Please design the body that carries an 80 mm rotary table and tilts on a base; 1,500 a year. Datum: table axis at the base's flat top; x right, y back, z up, in mm.

- Hinge pin 8.95 at y 37, z 8, between cheeks at x -41 and 41.3. An M3 set screw from the back holds it by its groove at x 30. The body stops on the flat top at 0 and 90 degrees.
- M6 clamp bolt into the left face at y 18.5, z 8, pulling 8.3 kN.
- M3 pointer screw into the left face at y -1.5, z 6.5.
- Table rests at z 30, radius 32 to 40. Its 63.97 step reaches down to z 24.5, its 38 gear to z 13.5. The lines on its edge need an index mark.
- Bearing 28 x 7 from z 2.5, pulled upward with 250 N.
- Worm sleeve 16.98, axis z 15.75, through x 22.9, y 7.4, running forward and 18 degrees right. Its flange seats 43 along, on M4 screws 28 apart at z 17. Its oil groove lies 28.5 along.
- M5 lock screw at z 26, front left.
- Bolt heads at x ±24, y -8 to 8, standing 3.6 proud.

Owners oil it by can, through a 6 x 6 press-in ball oiler.

The body needs stiffness, a sliding rim and many bores in line, so it is grey iron, sand cast and then machined. The gear room is open at the top with 3 degrees of draft, so it needs no closed core. Rim, 64 mm register and 28 mm bearing seat are bored in one set-up.

The bearing is pulled upward, so its circlip groove lies above it; a 24 mm hole below gives access to the spindle's end.

Back and underside both lie 8 mm from the hinge, which makes them the stops. Only the front half of the underside and a 4 mm land at the top of the back touch; the rest is relieved 0.3 mm, so the contacts lie far from the hinge. A 10 mm radius on the heel clears the base during the swing; a square corner would stand 11.3 mm from the hinge and jam.

The clamp thread is 11 mm deep. Pockets 4.5 mm deep clear the bolt heads. One oiler hole feeds the sleeve's bore and a groove in the rim.

The model, in CadQuery:

```python
"""Housing. Here z = 0 is the base's underside, 11 mm below the brief's datum."""

from math import asin, cos, degrees, pi, radians, sin, sqrt, tan
import cadquery as cq

PITCH = {3: 0.5, 4: 0.7, 5: 0.8, 6: 1, 10: 1, 14: 1}  # ISO metric threads
EDGE = 0.5
DRAFT = 1.5
SET_D = 3


def polar(r, angle):
    return r * cos(radians(angle)), r * sin(radians(angle))


PLATE_T = 11
SIDE = 41  # table axis to the housing's sides and front
HINGE_Y, HINGE_Z, PIN_D = 37, 19, 9
ARC_R = 18.5
FRONT_MOUNTS = [(-24, 0), (24, 0)]  # bolt slots under the housing
MOUNT_TRAVEL = 16
MOUNT_SEAT_W = 16
MOUNT_POCKET = 4.5
PIN_GROOVE_X = 30
POINTER_AT = (-1.5, 17.5)
SMALL_THREAD = 5
CLAMP_THREAD = 11
FLANGE_THREAD = 7.5
TOP = 41
HEEL = HINGE_Z - PLATE_T  # hinge to the underside and to the back: the stops at 0 and 90 degrees
HEEL_R = 10
HEEL_RELIEF, HEEL_LAND = 0.3, 4  # only the underside's front half and a land at the top of the back meet the base
LOCK_FACE, LOCK_ANGLE, LOCK_Z = 41.5, 225, 37
PAD, PAD_ANGLE, PAD_END = 43, 18, (53.5, -13)
CAVITY_D, CAVITY_FLOOR, CAVITY_R, BOSS_D, BOSS_TOP = 60, 20, 3, 37, 24
STEP_D, STEP_FLOOR = 64, 34  # H7, bored with rim and bearing seat; the table's step runs in it and backs the lock
BEARING_OD = 28
BEARING_W = 7
BEARING_Z = 13.5
LIP_D, LIP_TOP = 24, BEARING_Z - 0.1  # under the outer ring
BORE_CLIP_T, BORE_CLIP_GROOVE, BORE_CLIP_SLOT = 1.2, 29.4, 1.3  # DIN 472 28 x 1.2, over the outer ring
BORE_CLIP_TOP = BEARING_Z + BEARING_W + BORE_CLIP_T
OILER_D, OILER_L, OIL_D, OIL_Y, OIL_Z = 6, 6, 2.5, -18.5, 34
OIL_R, OIL_DEEP, OIL_FROM, OIL_ARC = 36, 0.6, LOCK_ANGLE + 20, 320
OIL_X = sqrt(OIL_R**2 - OIL_Y**2)
INDEX_ANGLE, INDEX_R = -25, (41, 46)
MODULE = 1
TEETH = 36
WORM_PD = 12
HELIX = degrees(asin(MODULE / WORM_PD))
LEAD = pi * MODULE / cos(radians(HELIX))
WHEEL_PD = TEETH * LEAD / pi
CENTRES = (WHEEL_PD + WORM_PD) / 2
WORM_Z = 28
WORM_FROM = -8
BARREL_D, ECCENTRIC = 17, 1.25  # fitted in H7, below the worm's axis: turning the sleeve sets the mesh
FLANGE_SCREWS = 28
RING_DEEP = 0.3
HOUSING_OUTLINE = [
    (-SIDE, HINGE_Y + HEEL), (-SIDE, SIDE - LOCK_FACE * sqrt(2)), (SIDE - LOCK_FACE * sqrt(2), -SIDE),
    ((PAD - SIDE * cos(radians(PAD_ANGLE))) / sin(radians(PAD_ANGLE)), -SIDE),
    (PAD_END[0], (PAD_END[0] * sin(radians(PAD_ANGLE)) - PAD) / cos(radians(PAD_ANGLE))),
    PAD_END, (SIDE, PAD_END[1] + 4.5), (SIDE, HINGE_Y + HEEL)]
DRIVE = cq.Plane((*polar(CENTRES, PAD_ANGLE), WORM_Z), (*polar(1, PAD_ANGLE), 0), (*polar(1, PAD_ANGLE - 90), 0))
LOCK = cq.Plane((0, 0, LOCK_Z), (*polar(1, LOCK_ANGLE + 90), 0), (*polar(1, LOCK_ANGLE), 0))
HINGE = cq.Plane((-SIDE, HINGE_Y, HINGE_Z), (0, -1, 0), (-1, 0, 0))  # on the housing's left side; x to the front, y up
POINTER = (HINGE_Y - POINTER_AT[0], POINTER_AT[1] - HINGE_Z)  # on the hinge plane
PIN_SCREW = cq.Plane((PIN_GROOVE_X, HINGE_Y + HEEL, HINGE_Z), (1, 0, 0), (0, 1, 0))
OILER = cq.Plane((PAD_END[0], OIL_Y, OIL_Z), (0, 1, 0), (1, 0, 0))


def rod(d, z0, z1, plane="XY", points=((0, 0),)):
    return cq.Workplane(plane).workplane(offset=z0).pushPoints(points).circle(d / 2).extrude(z1 - z0)


def tapped(d, depth, plane, points, top=0):
    """A blind thread down from z = top, with its core hole three pitches deeper."""
    thread = rod(d, top - depth, top, plane, points)
    return thread.union(rod(d - PITCH[d], top - depth - 3 * PITCH[d], top, plane, points))


def gear_cavity():
    """The cast room round the bearing boss."""
    lean = tan(radians(2 * DRAFT))
    return (
        cq.Workplane("XZ")
        .polyline([(0, BOSS_TOP), (BOSS_D / 2, BOSS_TOP),
                   (BOSS_D / 2 + (BOSS_TOP - CAVITY_FLOOR) * lean, CAVITY_FLOOR),
                   (CAVITY_D / 2 - (TOP - CAVITY_FLOOR) * lean, CAVITY_FLOOR),
                   (CAVITY_D / 2, TOP), (0, TOP)])
        .close()
        .revolve(360, (0, 0, 0), (0, 1, 0))
        .edges("<Z")
        .fillet(CAVITY_R)
    )


# outline and heel
housing = (
    cq.Workplane("XY", origin=(0, 0, PLATE_T))
    .polyline(HOUSING_OUTLINE)
    .close()
    .extrude(TOP - PLATE_T)
    .edges(cq.selectors.NearestToPointSelector((*HOUSING_OUTLINE[6], (PLATE_T + TOP) / 2)))
    .fillet(9)
    .faces(">Y")
    .edges("<Z")
    .fillet(HEEL_R)
)
housing = housing.cut(
    cq.Workplane("XY", origin=(0, 0, PLATE_T))
    .box(2 * SIDE, HINGE_Y + HEEL, HEEL_RELIEF, centered=(True, False, False))
).cut(
    cq.Workplane("XY", origin=(0, HINGE_Y + HEEL - HEEL_RELIEF, PLATE_T))
    .box(2 * SIDE, HEEL_RELIEF, TOP - PLATE_T - HEEL_LAND, centered=(True, False, False))
)

# gear room, step and bearing seat
housing = (
    housing.cut(gear_cavity())
    .cut(rod(STEP_D, STEP_FLOOR, TOP))
    .cut(rod(BEARING_OD, LIP_TOP, BOSS_TOP))
    .cut(rod(LIP_D, PLATE_T, LIP_TOP))
    .cut(rod(BORE_CLIP_GROOVE, BORE_CLIP_TOP - BORE_CLIP_SLOT, BORE_CLIP_TOP))
)
RIMS = [(STEP_D, TOP), (BEARING_OD, BOSS_TOP)]  # by diameter and height
housing = (
    housing.edges("%CIRCLE")
    .filter(lambda e: any(abs(2 * e.radius() - d) + abs(e.Center().z - z) < 1e-3 for d, z in RIMS))
    .chamfer(EDGE)
)

# bolt slots
housing = housing.cut(
    cq.Workplane("XY", origin=(0, 0, PLATE_T))
    .pushPoints(FRONT_MOUNTS)
    .slot2D(MOUNT_TRAVEL + MOUNT_SEAT_W, MOUNT_SEAT_W, 90)
    .extrude(MOUNT_POCKET)
)

# hinge, clamp, pointer, pin screw and lock
housing = (
    housing.cut(rod(PIN_D, -2 * SIDE - 1, 1, HINGE))
    .cut(tapped(6, CLAMP_THREAD, HINGE, [(ARC_R, 0)]))
    .cut(tapped(3, SMALL_THREAD, HINGE, [POINTER]))
    .cut(rod(SET_D, -HEEL, 0, PIN_SCREW))
    .cut(rod(5, STEP_D / 2 - 1, LOCK_FACE, LOCK))
)

# worm drive
housing = housing.cut(rod(BARREL_D, WORM_FROM - 1, PAD, DRIVE, [(0, -ECCENTRIC)])).cut(
    tapped(4, FLANGE_THREAD, DRIVE, [(-FLANGE_SCREWS / 2, 0), (FLANGE_SCREWS / 2, 0)], PAD)
)

# oiler, its ducts and the oil groove
oiler = (
    cq.Workplane("XY", origin=(PAD_END[0], OIL_Y, OIL_Z))
    .polyline([(0, 0), (0, OILER_D / 2), (-OILER_L - 1, OILER_D / 2),
               (-OILER_L - 1 - OILER_D / 2 / tan(radians(118 / 2)), 0)])
    .close()
    .revolve(360, (0, 0, 0), (1, 0, 0))
)
oil_groove = (
    cq.Workplane(cq.Plane((0, 0, 0), (*polar(1, OIL_FROM), 0), (*polar(1, OIL_FROM - 90), 0)))
    .moveTo(OIL_R, TOP)
    .polygon(4, 2 * OIL_DEEP)
    .revolve(OIL_ARC, (0, 0, 0), (0, 1, 0))
)
housing = (
    housing.cut(oiler)
    .cut(rod(OIL_D, OIL_X - PAD_END[0], 0, OILER))
    .cut(rod(OIL_D, OIL_Z, TOP, points=[(OIL_X, OIL_Y)]))
    .cut(oil_groove)
)

# index mark
housing = housing.cut(
    cq.Workplane(cq.Plane((*polar(INDEX_R[0], INDEX_ANGLE), TOP), (0, 0, 1), (*polar(1, INDEX_ANGLE), 0)))
    .polygon(4, 2 * RING_DEEP)
    .extrude(INDEX_R[1] - INDEX_R[0])
)

result = housing
```
